Design the roof and right wall of a kerbside mailbox, in one piece. Heights are from the wall's lower edge, depths from mid-box.

- Left wall: a separate flat steel plate, 3.4 mm thick, top edge at 600 mm, outside face 317.5 mm from the right wall's. The joint must not show.
- Front and rear panels: 310.1 wide, outer faces at ±248, tops at 615.8. Six 3.2 mm rivets each into the wall, at ±238.5, from 32 up at 104 pitch.
- Floor: six rivets at height 8, at 84 pitch about the middle.
- Flag: two M5 screws at 211 forward, heights 547 and 583.
- Shelter the front door, whose top is at 612 and whose handle reaches 277 forward.
- Load: 400 N at any point of the wall.
- Rain and road salt; coated before riveting.
- The shop's brake can't fold a deep, narrow U. 1,500 a year.

A roof with two full walls is the U that the brake can't fold. This piece therefore has one full wall and, on the left, a flange that ends at 600 mm, where the other plate is butt welded and ground flush.

The sheet is galvanised steel, 3.4 mm like the plate it meets. A 400 N point load close beside a clamped edge gives 127 N mm per mm, or 66 MPa. On the wall's front edge, which stands free ahead of the panel, it gives more: 0.509 of the load where the panel holds the wall, so 204 N mm per mm, or 106 MPa against a yield of 140.

The wall's front edge slants: 14 mm ahead of the panel at the bottom, 62 at the top. The roof is thus 572 mm long and stands 33 mm past the door's handle as a hood. At the rear it stands 14 past the panel.

One tapered blank is laser cut with all its holes, then bent twice at an inside radius of one thickness. Rivet holes are 3.6 mm, which leaves room for powder; the flag's are 5.5.

The model, in FreeCAD:

```python
"""Shell."""

import math

import FreeCAD as App
import Part
from FreeCAD import Vector

T10 = 3.4
COAT = 0.2  # powder on two faces
BOX_W, BOX_H, BODY_D = 317.5, 620, 496  # BODY_D is over the front and rear panels
RECESS, HOOD = 14, 48  # the shell stands past each panel, and further at the top front
ROOF_Z = BOX_H - T10
END_Y = BODY_D / 2 + RECESS
SHELL_CORNER = 2
SEAM_Z = BOX_H - 20  # so deep a U strikes the brake's ram: the left side is butt welded on and ground flush
RIVET_D, RIVET_N = 3.2, 6
RIVET_HOLE = RIVET_D + 0.2 + COAT  # all rivets are set after coating
PANEL_RIVET_LOW, PANEL_RIVET_PITCH, FLOOR_RIVET_Z, FLOOR_RIVET_PITCH = 32, 104, 8, 84
RIVET_ROW = [i - (RIVET_N - 1) / 2 for i in range(RIVET_N)]
PANEL_RIVET_IN = 9.5
PANEL_RIVET_ZS = [PANEL_RIVET_LOW + i * PANEL_RIVET_PITCH for i in range(RIVET_N)]
FLOOR_RIVET_YS = [i * FLOOR_RIVET_PITCH for i in RIVET_ROW]
PANEL_RIVETS = [(s * (BODY_D / 2 - PANEL_RIVET_IN), z) for s in (-1, 1) for z in PANEL_RIVET_ZS]
FLOOR_RIVETS = [(y, FLOOR_RIVET_Z) for y in FLOOR_RIVET_YS]
FLAG_Y = -211
FLAG_Z = 547
FLAG_SLOT_R, FLAG_HOLE = 36, 5.5
FLAG_SCREWS = [(FLAG_Y, FLAG_Z), (FLAG_Y, FLAG_Z + FLAG_SLOT_R)]
OUT_X, IN_X = BOX_W / 2, BOX_W / 2 - T10
IN_R, OUT_R = T10, 2 * T10  # of the bends


def line(x1, z1, x2, z2):
    return Part.makeLine(Vector(x1, END_Y, z1), Vector(x2, END_Y, z2))


def bend(s, x, z, r):
    """Quarter arc from the side at s * x to the top at z."""
    d = r * (1 - math.sqrt(0.5))
    return Part.Arc(
        Vector(s * x, END_Y, z - r),
        Vector(s * (x - d), END_Y, z - d),
        Vector(s * (x - r), END_Y, z),
    ).toShape()


# the section of the bent sheet
section = Part.Wire([
    line(-OUT_X, SEAM_Z, -OUT_X, BOX_H - OUT_R),
    bend(-1, OUT_X, BOX_H, OUT_R),
    line(-OUT_X + OUT_R, BOX_H, OUT_X - OUT_R, BOX_H),
    bend(1, OUT_X, BOX_H, OUT_R),
    line(OUT_X, BOX_H - OUT_R, OUT_X, 0),
    line(OUT_X, 0, IN_X, 0),
    line(IN_X, 0, IN_X, ROOF_Z - IN_R),
    bend(1, IN_X, ROOF_Z, IN_R),
    line(IN_X - IN_R, ROOF_Z, -IN_X + IN_R, ROOF_Z),
    bend(-1, IN_X, ROOF_Z, IN_R),
    line(-IN_X, ROOF_Z - IN_R, -IN_X, SEAM_Z),
    line(-IN_X, SEAM_Z, -OUT_X, SEAM_Z),
])
sheet = Part.Face(section).extrude(Vector(0, -(2 * END_Y + HOOD), 0))

# the outline from the side, with the hood at the top front
outline = [
    (-END_Y, 0), (END_Y, 0), (END_Y, BOX_H),
    (-END_Y - HOOD, BOX_H), (-END_Y - HOOD, ROOF_Z - T10),
]
points = [Vector(-BOX_W, y, z) for y, z in outline]
side = Part.Face(Part.makePolygon(points + points[:1])).extrude(Vector(2 * BOX_W, 0, 0))
bottom_edges = [e for e in side.Edges if e.BoundBox.ZMax < 0.001 and e.BoundBox.XLength > BOX_W]
side = side.makeFillet(SHELL_CORNER, bottom_edges)

rivet_holes = [
    Part.makeCylinder(RIVET_HOLE / 2, BOX_W, Vector(0, y, z), Vector(1, 0, 0))
    for y, z in PANEL_RIVETS + FLOOR_RIVETS
]
flag_holes = [
    Part.makeCylinder(FLAG_HOLE / 2, BOX_W, Vector(0, y, z), Vector(1, 0, 0))
    for y, z in FLAG_SCREWS
]

shell = sheet.common(side).cut(rivet_holes + flag_holes)

result = shell
Part.show(result)
```
